Air leaving a robot's suction fan has to reach a grille on each side and cool the fan motor on its way; the duct that does so also carries this motor. Heights start at the rim of the fan's well, 70.4 mm in bore: a 64 mm impeller ends 0.1 mm below, and four screw posts end 1 mm above at (4, 42.5), (-26, 42.5) and half a turn on. A 1.5 mm foam ring round the well, squeezed to 1 mm, seals the duct to the rim. The motor's 43 mm plate sits at 6.6 mm, with three holes on a 17.5 mm radius, the first at 90°, and an 8 mm bearing tube pointing down by 5.4 mm. Each grille's inner face is hollow, radius 30.6 mm about a line at x = ±71, height 25.6, bowed R300 along the body. Duct and lid have 24.3 mm of height, between boards 46.5 mm from the centre. The fan runs at 26,000 rpm in damp air; 60,000 ducts a year.

The duct holds a fast motor that gives off heat, so it is moulded in PC-ABS, which stands more warmth than plain ABS. It is an open trough with a 1.8 mm floor, closed later by a flat lid, so the mould needs no core from the side.

A 70.2 mm spigot centres it in the well and clears the impeller by 2 mm all round. Four curved windows in the floor, between radii of about 25 and 34 mm, let the air up.

A cup of 45.2 mm bore surrounds the motor and has four openings 28 mm wide. Four walls run from the cup to the lid's screw posts. They make about half the air enter the cup, pass over the motor and leave by the openings toward the grilles.

The ends follow the hollow grilles at a distance of 2.1 mm, which squeezes a 3 mm foam tape. Three bosses carry the motor's plate, and ears outside the trough meet the four posts.

The part in CadQuery (millimetres):

```python
"""Fan duct. A trough with a mouth behind each grille. Four walls shut off its sides, so that half of the air
goes in at two windows of the cup, over the motor and its driver, and out at the other two.
The rim of the fan's well, from which the brief counts heights, lies at z = 48.4 here (ROOF_Z)."""

import math
import cadquery as cq

WALL, INNER_WALL, DRAFT = 2, 1.8, 0.8
CLEAR = 3.2
SMALL_BOSS = 4.8
SMALL_PILOT = 1.75
GRILLE_X = 71
GRILLE_Z = 74
GRILLE_R = 28.6
GRILLE_BOW = 300
LEAD_IN = 0.4
WELL_R = 37
GASKET_GAP = 1
ROOF_Z = 48.4
DUCT_Z = ROOF_Z + GASKET_GAP
DUCT_TOP = 70.8
DUCT_HALF = 36.8
DUCT_END = 53
MOUTH_GAP = 2.1
DUCT_EARS = [(s * x, s * 42.5) for s in (1, -1) for x in (4, -26)]
DUCT_SCREWS = [(s * 30, t * 33.6) for s in (1, -1) for t in (1, -1)]
MOTOR_CUP_R = 22.6
FAN_SEAT_Z = 55
FAN_CIRCLE = 17.5
FAN_TUBE_D = 8
CUP_WINDOW = 28
WELL_PLAY = 0.1
FAN_SCREWS = [(FAN_CIRCLE * math.cos(math.radians(a)), FAN_CIRCLE * math.sin(math.radians(a))) for a in (90, 210, 330)]


def tan(degrees):
    return math.tan(math.radians(degrees))


def polar(r, degrees):
    return r * math.cos(math.radians(degrees)), r * math.sin(math.radians(degrees))


def posts(points, z0, z1, d, draft=DRAFT):
    """Upright rounds of diameter d at z0 that narrow toward z1."""
    height = abs(z1 - z0)
    cone = cq.Solid.makeCone(d / 2, d / 2 - height * tan(draft), height, cq.Vector(0, 0, z0), cq.Vector(0, 0, z1 - z0))
    return cq.Workplane("XY").pushPoints(points).eachpoint(lambda loc: cone.moved(loc))


def holes(points, z0, z1, d):
    return cq.Workplane("XY", origin=(0, 0, z0)).pushPoints(points).circle(d / 2).extrude(z1 - z0)


def pilots(points, mouth, floor, d):
    """Cored holes for thread-forming screws."""
    return posts(points, mouth, floor, d + 0.1, 0.55)


def groove(width, length):
    """A channel along x, open at the duct's top, that narrows toward its floor."""
    top, foot = width / 2, width / 2 - (DUCT_TOP - floor) * tan(0.6)
    return (
        cq.Workplane("YZ")
        .polyline([(-top, DUCT_TOP), (-foot, floor), (foot, floor), (top, DUCT_TOP)])
        .close()
        .extrude(length / 2, both=True)
    )


def hollow(grow=0):
    """All that lies outside the grille's face, which is hollow in height and in plan."""
    r, half, spread, steps = GRILLE_R + grow, 40, 42, 16
    points = []
    for i in range(steps + 1):
        x, z = polar(r, 207 - spread + 2 * spread * i / steps)
        across = [half * (2 * j / steps - 1) for j in range(steps + 1)]
        points.append([cq.Vector(GRILLE_X + x + y**2 / (2 * GRILLE_BOW), y, GRILLE_Z + z) for y in across])
    face = cq.Face.makeSplineApprox(points, tol=1e-3, minDeg=3, maxDeg=8)
    return cq.Workplane(obj=cq.Solid.extrudeLinear(face, cq.Vector(50, 0, 0)))


floor, inside, spigot = DUCT_Z + INNER_WALL, DUCT_HALF - WALL, WELL_R - INNER_WALL - WELL_PLAY

cup = posts([(0, 0)], floor, DUCT_TOP, 2 * MOTOR_CUP_R + 3.8, 0.6)
for x, y in DUCT_SCREWS:
    x0, y0 = math.copysign(16, x), math.copysign(16, y)
    cup = cup.union(
        cq.Workplane("XY", origin=((x0 + x) / 2, (y0 + y) / 2, floor))
        .slot2D(math.hypot(x - x0, y - y0) + 1.7, 1.7, math.degrees(math.atan2(y - y0, x - x0)))
        .extrude(DUCT_TOP - floor, taper=0.6)
    )
window = groove(CUP_WINDOW, 2 * (MOTOR_CUP_R + 3))
cup = (
    cup.cut(posts([(0, 0)], floor, DUCT_TOP, 2 * MOTOR_CUP_R, -0.6))
    .cut(window)
    .cut(window.rotate((0, 0, 0), (0, 0, 1), 90))
)

mouth = hollow(WALL + MOUTH_GAP)
duct = (
    cq.Workplane("XY", origin=(0, 0, DUCT_Z))
    .rect(2 * DUCT_END, 2 * DUCT_HALF)
    .extrude(DUCT_TOP - DUCT_Z, taper=0.6)
    .cut(groove(2 * (inside + 0.2), 120))
    .cut(mouth)
    .cut(mouth.rotate((0, 0, 0), (0, 0, 1), 180))
    .union(cup)
)

rim = (
    cq.Workplane("XZ")
    .polyline([(spigot - 1.1, DUCT_Z), (spigot - 1.1, DUCT_Z - 2.2), (spigot - 0.3, DUCT_Z - 2.2), (spigot, DUCT_Z - 1.7), (spigot, DUCT_Z)])
    .close()
    .revolve(360, (0, 0, 0), (0, 1, 0))
)
duct = duct.union(rim)

outer, inner = spigot - 1.2, MOTOR_CUP_R + 2.5
vent = (
    cq.Workplane("XY", origin=(0, 0, DUCT_Z))
    .moveTo(*polar(outer, -40))
    .threePointArc((outer, 0), polar(outer, 40))
    .lineTo(*polar(inner, 40))
    .threePointArc((inner, 0), polar(inner, -40))
    .close()
    .extrude(INNER_WALL)
)
for angle in (0, 90, 180, 270):
    duct = duct.cut(vent.rotate((0, 0, 0), (0, 0, 1), angle))

duct = (
    duct.union(posts(FAN_SCREWS, floor, FAN_SEAT_Z, SMALL_BOSS + 0.1))  # the motor's plate is screwed down on these
    .cut(holes(FAN_SCREWS, DUCT_Z, FAN_SEAT_Z, SMALL_PILOT))
    .cut(holes([(0, 0)], DUCT_Z, floor, FAN_TUBE_D + 0.1))
    .cut(posts([(0, 0)], floor, floor - LEAD_IN, FAN_TUBE_D + 2 * LEAD_IN, 45))
    .union(posts(DUCT_SCREWS, floor, DUCT_TOP, SMALL_BOSS + 0.5, 0.6))
    .cut(pilots(DUCT_SCREWS, DUCT_TOP, DUCT_TOP - 6, SMALL_PILOT))
    .cut(posts(DUCT_SCREWS, DUCT_Z, DUCT_TOP - 7.5, 2.8))
)

for x, y in DUCT_EARS:
    root = math.copysign(DUCT_HALF + 2.4, y)
    duct = duct.union(
        cq.Workplane("XY", origin=(x, (y + root) / 2, DUCT_Z))
        .slot2D(abs(y - root) + 7.2, 7.2, 90)
        .extrude(INNER_WALL)
    )
duct = duct.cut(holes(DUCT_EARS, DUCT_Z, floor, CLEAR))

result = duct
```
